The rear of a robot's elbow barrel needs closing, and the same part must hold a plastic cable sleeve on the barrel's axis. The sleeve reaches 134 mm forward inside a fast hollow shaft, with only 1.5 mm of air round it.

Zero is the barrel's axis; angles are counted from the horizontal, upward.

- The barrel is 160 mm across. Behind it lies a motor plate, on which you sit. That plate is shifted 2 mm to tension a belt; the sleeve must not follow.
- Four M5 screws come through plate and cover on a 142 mm circle, at 10, 60, 120 and 170°. Two fixed 5 mm dowels stand on the same circle at 35 and 145°.
- The sleeve is 45 mm across. Its flange takes three M4 screws on a 96 mm circle, at 20, 90 and 160°. They reach 6 mm past the flange, and the motor plate has 5 mm holes for their ends.
- A machined shelf runs 29 mm below the axis; stay above it. A 5 mm feeder plate, 120 mm wide, lies on it, with its front edge 4.5 mm behind the motor plate. Under the cover the shelf is open to the belt's room.

The cable pushes the sleeve's far end with about 20 N. Dust must stay out. 400 a year.

The sleeve's place must come from the dowels, not from the sliding plate. The cover's dowel holes are 5.1 mm and its centre hole is 45.2 mm. Both dowels lie above the axis, so the cover can also swing a little, and the 0.05 mm of play round them becomes 0.06 mm at the axis. At the cover the sleeve can thus lie at most 0.06 + 0.1 = 0.16 mm off the centre of the dowels' circle, about a tenth of the air round it.

I cut the cover from 4 mm S235. The sleeve's screws need threads in the cover itself, and 4 mm gives M4 nearly six turns. The cable's push makes 20 × 0.134 = 2.7 N m, little for three screws on a 96 mm circle.

The screws' ends stand 2 mm into the motor plate, whose 5 mm holes leave them only 0.5 mm all round. The plate moves 1 mm each way, so it would strike them. I've asked its designer to open these three holes to 6.5 mm, which leaves 1.25 mm all round.

The outline follows the barrel's 160 mm and is cut off 27.5 mm below the axis, 1.5 mm above the shelf. Almost 5 mm of metal is left under the centre hole.

Metal alone would let dust in under the cover: 0.5 mm stays open between it and the feeder plate, and 1.5 mm above the shelf at both ends. I close both gaps with a bead of silicone sealant once the belt is tensioned. The sleeve's flange hangs 1 mm above the feeder plate and hides the first gap, so that bead goes on the plate's front edge before the plate is slid forward to the cover. The ends are filled from the sides afterwards. Taking the feeder plate off or tensioning the belt again tears the sealant, which must then be laid anew.

The laser cuts the outline, the centre hole and the 5.5 mm screw holes. The threads and dowel holes are drilled in a jig, since the sleeve's position hangs on them.

The model, in CadQuery, holds only the cover:

```python
"""Barrel cover."""

import math
import cadquery as cq

CLEAR = {3: 3.4, 4: 4.5, 5: 5.5, 6: 6.6, 8: 9, 10: 11, 12: 13.5, 14: 15.5, 16: 18}
TUBE_R = 80
J4_PLATE_PCD = 142
BARREL_COVER_T = 4
SLEEVE = 45
SLEEVE_PCD = 96


def polar(r, angle):
    return r * math.cos(math.radians(angle)), r * math.sin(math.radians(angle))


J4_PLATE_HOLES = [polar(J4_PLATE_PCD / 2, a) for a in (10, 60, 120, 170)]
SLEEVE_SCREWS = [polar(SLEEVE_PCD / 2, a) for a in (20, 90, 160)]
PLATE_WING, PLATE_PINS = (73, -23.5, 4), [polar(J4_PLATE_PCD / 2, a) for a in (35, 145)]

# the straight flank touches the tube circle and the wing circle at the same angle
wing_x, wing_y, wing_r = PLATE_WING
flank = math.degrees(math.atan2(wing_y, wing_x) + math.acos((TUBE_R - wing_r) / math.hypot(wing_x, wing_y)))
tube_x, tube_y = polar(TUBE_R, flank)
tip_x, tip_y = (c + d for c, d in zip((wing_x, wing_y), polar(wing_r, flank)))
mid_x, mid_y = (c + d for c, d in zip((wing_x, wing_y), polar(wing_r, (flank - 90) / 2)))
bottom = wing_y - wing_r

# silicone sealant closes the gaps at its lower edge: 0.5 to the feeder plate, and 1.5 to the shelf
result = (
    cq.Workplane("XY")
    .moveTo(-wing_x, bottom)
    .lineTo(wing_x, bottom)
    .threePointArc((mid_x, mid_y), (tip_x, tip_y))
    .lineTo(tube_x, tube_y)
    .threePointArc((0, TUBE_R), (-tube_x, tube_y))
    .lineTo(-tip_x, tip_y)
    .threePointArc((-mid_x, mid_y), (-wing_x, bottom))
    .close()
    .extrude(BARREL_COVER_T)
    .faces(">Z")
    .workplane(origin=(0, 0, 0))
    .hole(SLEEVE + 0.2)
    .pushPoints(J4_PLATE_HOLES)
    .hole(CLEAR[5])
    .pushPoints(SLEEVE_SCREWS)
    .hole(4)
    .pushPoints(PLATE_PINS)
    .hole(5 + 0.1)
)
```
